The switch in our tap changer is thrown by a compression spring on a telescopic strut. The strut's steel tube, 28 mm outside, lies inside the spring and swings on a pin at its far end. We need the piece on the tube's free end that holds the spring there and guides the rod coming out of the tube.

Take the plane where the spring ends as zero, positive toward the crank. The tube runs on to +8 mm. The spring is 40 mm outside, of 4 mm wire, and pushes toward the crank with 137 N at rest and 354 N when wound. The steel rod is 9.94 mm in diameter and slides 60 mm each throw, some 20 times a day. Its head stands at +16 mm at rest. A gear wheel turns 25 mm below the strut's axis.

All of it runs in sooty oil, outdoors from -25 °C. 120 a year.

The spring pushes this piece off the tube, so the joint between them must carry the full 354 N. An 8 mm deep socket, 28.1 mm across, slips over the tube and is silver-brazed: 354 N / (π × 28 × 8 mm²) = 0.5 MPa.

The spring spans 32 to 40 mm in diameter. The flat face round the socket runs from 28.1 to 42 mm, so the whole wire bears on it, and the rim stays 4 mm above the gear wheel.

Beyond the tube's end a 6 mm wall closes the socket. Its 10 mm reamed bore guides the rod with 0.06 mm of play. The nose tapers to 30 mm and ends at 14 mm, which leaves 2 mm to the rod's head at rest.

Bronze CuSn12 is a good partner for a sliding steel rod in oil, and it can be brazed to the tube. All surfaces are round about one axis, so it is turned from bar.

The part in FreeCAD (millimetres):

```python
"""Tube cap. Seats the spring, and guides the pull rod."""

import FreeCAD as App
import Part
from FreeCAD import Vector

SLIP = 0.05  # gap all round the tube in its socket, for the braze
SPRING_TUBE = (28, 2)
SPRING_TUBE_X = (-14, 186)
SPRING_SEAT_X = (30, 178)
SPRING_SEAT_D = 42
SPRING_SEAT_L = 14
PULL_ROD_D = 10

r, socket, floor = SPRING_SEAT_D / 2, SPRING_TUBE[0] / 2 + SLIP, SPRING_TUBE_X[1] - SPRING_SEAT_X[1]

rim = Part.makeCylinder(r, 3)
taper = Part.makeCone(r, r - 6, SPRING_SEAT_L - 3, Vector(0, 0, 3))
cap = rim.fuse(taper).removeSplitter()
cap = cap.cut(Part.makeCylinder(socket, floor))
result = cap.cut(Part.makeCylinder(PULL_ROD_D / 2, SPRING_SEAT_L))
Part.show(result)
```
